Each reader has two trays that carry a 96-well plate 295 mm out to the right for loading. Origin: middle of the plate's underside; x right, y back, z up.

- Plate: base 127.76 x 85.48 mm, 3 N full. Its wells, 6.5 mm wide at 9 mm pitch, are read from below in the dark. Fingers hold it at the middle of its long sides.
- Carrier: takes a tail at y=51, x=-146 to -112, z=-4 to 6, in a slot 10 mm high and 2 mm deep. Two M3 screws at x=-139 and -119 enter 8.5 mm.
- Pusher: 7.5 mm wide and 5.5 mm high, it slides along y=-43 and presses the plate's front left corner. Its spring starts at x=-120; its lug sweeps x=-99.5 to -87 in front. With the tray out, the wall beside the doorway holds the lug, and so the pusher, 3 mm back.
- Pusher's cover: on z=6, M3 at (-116,-34) and (-80,-34).
- Doorway for the plate's end: y=-53 to 53, sill at z=-5.

300 a year, wiped with 70% ethanol.

The plate must drop in easily, yet always stand in the same place under the optics. The pocket is 128.4 x 86.2 mm and 6 mm deep, which leaves 0.64 and 0.72 mm of play. The pusher takes this up by pressing the plate against the right and rear walls. A 0.8 mm chamfer leads the plate in, and 5 mm reliefs keep its corners from riding on the cutter's radius.

Light comes from below, so the floor is open over 116 x 76 mm. Ledges about 5 mm wide carry the plate's edge. Gaps 44 mm wide in both long walls let fingers reach it.

The floor is 4 mm thick and passes 1 mm above the doorway's sill. The tail lies 129 mm left of the plate's middle, so the plate can stand outside while the carriage stays in. At the tray's full 10 mm the tail would be just as high as the carrier's slot, with no clearance to slide in. So its last 2.5 mm are cut 0.05 mm lower on top, to 9.95 mm thick, measured after anodising. The slot is 2 mm deep, so the step stays 0.5 mm clear of the carrier's face and the tail's end seats on the slot's bottom.

It is milled from one block of aluminium and anodised black against stray light.

The model, in OpenSCAD:

```openscad
// Nest.

$fn = 96;
eps = 0.01;

PLATE_L = 127.76;
PLATE_W = 85.48;
// SBS nest
NEST_L = 128.4;
NEST_W = 86.2;
NEST_DEEP = 6;
POCKET_R = 2.2;
LEAD_IN = 0.8;
POCKET = [(PLATE_L - NEST_L) / 2, (PLATE_W - NEST_W) / 2];
FLOOR = 4;
SHEET = 2;
BOX_X = [14, 414];
NEST_X = 209;
STROKE = 295;
BLOCK_X = 80;
PUSHER_Y = -43;
PUSHER_TAIL = -102;
PUSHER_SPRING = 18;
PUSHER_BACK = 4.5;
PUSHER_ON = 2;
LUG_X = BOX_X[1] - SHEET - NEST_X - STROKE + 3;  // the wall beside the doorway draws the pusher back by 3
PUSHER_SCREWS = [[-116, -34], [-80, -34]];

tail = BLOCK_X - NEST_X;
end = PUSHER_TAIL - PUSHER_SPRING;

function unit(v) = v / norm(v);

// The arc that rounds corner p between its neighbours a and b.
function corner_arc(a, p, b, r) =
    let (
        u = unit(a - p),
        v = unit(b - p),
        half = acos(u * v) / 2,
        c = p + unit(u + v) * r / sin(half),
        s = p + u * r / tan(half) - c,
        start = atan2(s[1], s[0]),
        sweep = sign(cross(v, u)) * (180 - 2 * half),
        n = ceil($fn * abs(sweep) / 360)
    )
    [for (i = [0 : n]) c + r * [cos(start + sweep * i / n), sin(start + sweep * i / n)]];

// A polygon of [x, y, corner radius].
module rounded_polygon(outline) {
    n = len(outline);
    xy = [for (p = outline) [p[0], p[1]]];
    polygon([
        for (i = [0 : n - 1])
            each outline[i][2] > 0
                ? corner_arc(xy[(i + n - 1) % n], xy[i], xy[(i + 1) % n], outline[i][2])
                : [xy[i]]
    ]);
}

module rounded_rectangle(w, h, r) {
    offset(r = r) square([w - 2 * r, h - 2 * r], center = true);
}

// Places its children at the four corners of a centred rectangle.
module at_corners(w, h) {
    for (x = [-w / 2, w / 2], y = [-h / 2, h / 2])
        translate([x, y, 0]) children();
}

module plate_pocket() {
    translate([POCKET[0], POCKET[1], 0]) {
        hull()
            at_corners(NEST_L - 2 * POCKET_R, NEST_W - 2 * POCKET_R)
                cylinder(r = POCKET_R, h = NEST_DEEP + eps);

        // lead-in
        hull()
            at_corners(NEST_L - 2 * POCKET_R, NEST_W - 2 * POCKET_R)
                translate([0, 0, NEST_DEEP - LEAD_IN])
                    cylinder(r1 = POCKET_R, r2 = POCKET_R + LEAD_IN + eps, h = LEAD_IN + eps);

        // relieved corners
        at_corners(NEST_L - 2, NEST_W - 2)
            cylinder(d = 5, h = NEST_DEEP + eps);
    }
}

module pusher_slot() {
    translate([(end - 54) / 2, PUSHER_Y, 0])
        linear_extrude(NEST_DEEP + eps)
            rounded_rectangle(-54 - end, 8, 2.2);

    translate([LUG_X - 6 - PUSHER_BACK, -52, 0])
        cube([6 + PUSHER_BACK + PUSHER_ON, PUSHER_Y + 52, NEST_DEEP + eps]);
}

// SBS nest. Origin: the middle of the plate's base; the pusher holds the plate against the rear and right walls.
module nest() {
    difference() {
        translate([0, 0, -FLOOR])
            linear_extrude(FLOOR + NEST_DEEP)
                rounded_polygon([
                    [71, -51, 2], [71, 49, 2],
                    [tail + 30, 49, 0], [tail + 17, 51, 0],
                    [tail - 17, 51, 1], [tail - 17, 28, 4],
                    [-125, -22, 4], [-125, -51, 3]
                ]);

        plate_pocket();
        pusher_slot();

        for (p = PUSHER_SCREWS)
            translate([p[0], p[1], -FLOOR - eps])
                cylinder(d = 3, h = FLOOR + NEST_DEEP + 2 * eps);

        for (k = [-10, 10])
            translate([tail + k, 51 + eps, 1])
                rotate([90, 0, 0])
                    cylinder(d = 3, h = 10 + eps);

        // the tail's end is 9.95 thick after anodising, to slide into the carrier's slot of 10
        translate([tail - 20, 48.5, NEST_DEEP - 0.05])
            cube([40, 3, 1]);
    }
}

difference() {
    nest();

    // the long sides are open to a gripper
    translate([-22, -60, 0])
        cube([44, 120, NEST_DEEP + eps]);

    translate([0, 0, -FLOOR - eps])
        linear_extrude(FLOOR + 2 * eps)
            rounded_rectangle(116, 76, 5);

    translate([0, 0, -FLOOR - eps])
        linear_extrude(FLOOR + NEST_DEEP + 2 * eps)
            rounded_polygon([[-76, -22, 5], [-76, 36, 5], [-130, 36, 5], [-108, -22, 5]]);
}
```
